Rain can run down inside the open back of an artificial knee, where a small circuit board reads the knee angle from magnets in the turning hub; the board needs a cover that the magnets' field can pass. The board, 27 × 17 × 1 mm, stands 0.3 mm off an upright wall that lies 21 mm ahead of the knee axis, with its centre 18 mm below the axis. Two M2 screws, 20 mm apart and 1 mm below its centre, hold board and cover together, and the cable leaves downward. Behind it turns the hub, of 18 mm radius. At full bend a fork with cheeks 30.4 mm apart passes on both sides, and a rod's eye comes within 6.7 mm of the wall. Make 300 a year.

Water comes from above, so I close the top, sides and back and leave the bottom open for the cable and for drainage. Resin does not disturb the magnets' field. Printing suits a small box with posts inside at this volume, where a mould would not pay.

The fork sets the width: 29.6 mm leaves 0.4 mm at each cheek, and 1 mm walls still clear the 27 mm board. The hood stands 5.6 mm off the wall, which leaves 1.1 mm to the rod's eye. Its upper edge would come closest to the hub, so the back slopes there and keeps more than 1 mm free.

Two 6 mm posts reach down to the board, so the same M2 screws clamp hood and board. Their heads sink into counterbores, because a head standing proud would use up the gap to the rod's eye.

The model, in CadQuery:

```python
"""Sensor hood. Keeps the rain off the angle sensor; it is open below, where the cable leaves.

The origin is the centre of the board's face toward the wall, 0.3 mm off the wall; y points up, and z from the wall toward the hub.
"""

import cadquery as cq

SIDES = (-1, 1)

SENSOR_THICK = 1
SENSOR_GAP = 0.3
SENSOR_HOLES = [(s * 10, -1) for s in SIDES]
HOOD_HALF, HOOD_TOP, HOOD_BOTTOM, HOOD_HEIGHT, HOOD_WALL, HOOD_SCREW_SEAT = 14.8, 9.8, -13, 5.3, 1, 3
BOARD_HOLE_D = 2.4


def side(wall):
    top, height = HOOD_TOP - wall, HOOD_HEIGHT - wall
    return cq.Workplane("YZ").polyline([(HOOD_BOTTOM, -SENSOR_GAP), (top, -SENSOR_GAP), (top, height - 2.5), (top - 6, height), (HOOD_BOTTOM, height)]).close()


posts = (
    cq.Workplane("XY", origin=(0, 0, SENSOR_THICK))
    .pushPoints(SENSOR_HOLES)
    .circle(6 / 2)
    .extrude(HOOD_HEIGHT - SENSOR_THICK)
)

hood = (
    side(0).extrude(HOOD_HALF, both=True)
    .cut(side(HOOD_WALL).extrude(HOOD_HALF - HOOD_WALL, both=True))
    .union(posts)
    .copyWorkplane(cq.Workplane("XY", origin=(0, 0, HOOD_HEIGHT)))
    .pushPoints(SENSOR_HOLES)
    .cboreHole(BOARD_HOLE_D, 4.2, HOOD_HEIGHT - HOOD_SCREW_SEAT)
)

result = hood
```
